Users look or reach into a dark cabinet through three identical drop-down flaps, 1,500 a year, each opened with at most 12 N and strong enough for a 50 N hand on its outer edge when open. From the middle of the opening's lower edge, on the wall's outer face, the opening is 152 mm wide and 116 mm high; a stop frame lies 1.5 mm in, with magnets at ±55 mm, 106 mm up; and the pivot axis is 10 mm up and 9 mm in, on 4 mm shoulder screws with M3 threads through plates 152 mm apart. A channel behind the lower edge leaves 13 mm free round the axis, and nothing may stand out more than 37 mm.

Magnets have to hold it, so the flap is steel, 1.5 mm thick to lie flush on its stop frame. It is laser cut, bent and powder coated. At 150 x 113 mm it has 1 mm of air at the sides and top and 2 mm below.

Two ears, 15 mm deep, carry clinch nuts for the pivot screws, as the sheet is too thin for a good M3 thread. Heel and ears sweep about 11 mm round the axis, inside the channel's 13 mm.

Opened, the flap falls until its face meets the opening's lower edge, at 2 x atan(10/9) = 96°. A 50 N hand then acts 95 mm beyond that edge: 50 x 95/(150 x 1.5²/6) = 84 MPa. The pivots, only 10 mm behind it, take 475 N, so the heel is TIG welded to both ears to keep them from splaying.

A 50 mm wide tab on the top edge stands 15.5 mm out and droops at 45°, so fingers can hook behind it.

The part in build123d (millimetres):

```python
"""Flap, shut: the origin is the middle of its lower edge on the outer face, 2 mm above the opening's lower edge; y points up and z out of the wall."""

from itertools import pairwise
from build123d import *

T = 1.5
CORNER_GAP = 0.4
M3_CLINCH = 4.2
W = 356
H = 483
FLAP_W = 150
FLAP_H = 113
TAB_W, TAB_OUT, TAB_DROOP = 50, 7.5, 8
EAR = 15
PIVOT_UP = 8
PIVOT_IN = 9
X = Vector(1, 0, 0)
Z = Vector(0, 0, 1)
SIDES = (-1, 1)
FLIP = Rot(180, 0, 0)


def at(point, out):
    """A place on a face: z points out of it and x lies level."""
    return Location(Plane(point, x_dir=Z.cross(out) if abs(out.Z) < 1 else X, z_dir=out))


PIVOTS = [at((s * (FLAP_W / 2 - T), PIVOT_UP, -PIVOT_IN), s * X) for s in SIDES]


def block(x, y, z, mode=Mode.ADD):
    """A box between two x, two y and two z; a single number is a size about the middle."""
    spans = [s if isinstance(s, tuple) else (-s / 2, s / 2) for s in (x, y, z)]
    with Locations(tuple(sum(s) / 2 for s in spans)):
        Box(*[abs(b - a) for a, b in spans], mode=mode)


def pierce(places, size, origin=Pos(), depth=7):
    """A hole (size is a diameter) or a window through the sheet at each place."""
    with Locations(*[origin.inverse() * p for p in places]):
        if isinstance(size, tuple):
            Box(*size, 2 * depth, mode=Mode.SUBTRACT)
        else:
            Hole(size / 2, depth)


def folded(corners, width, plane, t=T):
    """A strip of sheet that is bent at each corner; its metal lies to the left of them."""
    face = [Vector(c) for c in corners]
    lefts = [Z.cross(b - a).normalized() for a, b in pairwise(face)]
    back = [p + (m + n) * t / (1 + m.dot(n)) for p, m, n in zip(face, lefts[:1] + lefts, lefts + lefts[-1:])]
    radii = [2 * t if m.cross(n).Z > 0 else t for m, n in pairwise(lefts)]
    with BuildPart() as strip:
        with BuildSketch(plane):
            Polygon(*face, *back[::-1], align=None)
            for a, b, radius in zip(face[1:], back[1:], radii):
                fillet(vertices().sort_by_distance(a)[0], radius)
                fillet(vertices().sort_by_distance(b)[0], 3 * t - radius)
        extrude(amount=width / 2, both=True)
    return strip.part


def channel(span, height):
    return [(-span / 2, height), (-span / 2, 0), (span / 2, 0), (span / 2, height)]


def pan(length, width, height, t=T, closed=True):
    """Four walls folded up from a floor; closed corners overlap, with a relief at their foot."""
    with BuildPart() as p:
        add(folded(channel(length, height), width - 4 * t, Plane.XZ, t))
        add(folded(channel(width, height), length - 4 * t, Plane.YZ, t))
        for s in SIDES if closed else ():
            block((s * (length / 2 - t), s * length / 2), width, (2 * t, height))
            block(length - 2 * t - 2 * CORNER_GAP, (s * (width / 2 - t), s * width / 2), (2 * t, height))
    return p.part


with BuildPart() as p:  # reliefs beside the ears and the tab
    add(Pos(0, EAR) * FLIP * pan(FLAP_W, 2 * EAR, EAR))  # two ears, and a heel that is TIG welded to both and spreads their load
    block(W, (EAR, FLAP_H), H, Mode.SUBTRACT)
    block(FLAP_W - 6 * T, (EAR, FLAP_H), (-T, 0))
    block(FLAP_W, (EAR + T, FLAP_H), (-T, 0))
    block(TAB_W + 2 * T, (FLAP_H - 3 * T, FLAP_H), H, Mode.SUBTRACT)
    add(folded([(FLAP_H / 2, -T), (FLAP_H, -T), (FLAP_H, TAB_OUT), (FLAP_H - TAB_DROOP, TAB_OUT + TAB_DROOP)], TAB_W, Plane.YZ))
    fillet(p.edges().filter_by(lambda e: abs(e.length - T) < 0.01).sort_by(Axis.Z)[-2:], 3)
    pierce(PIVOTS, M3_CLINCH)

result = p.part
```
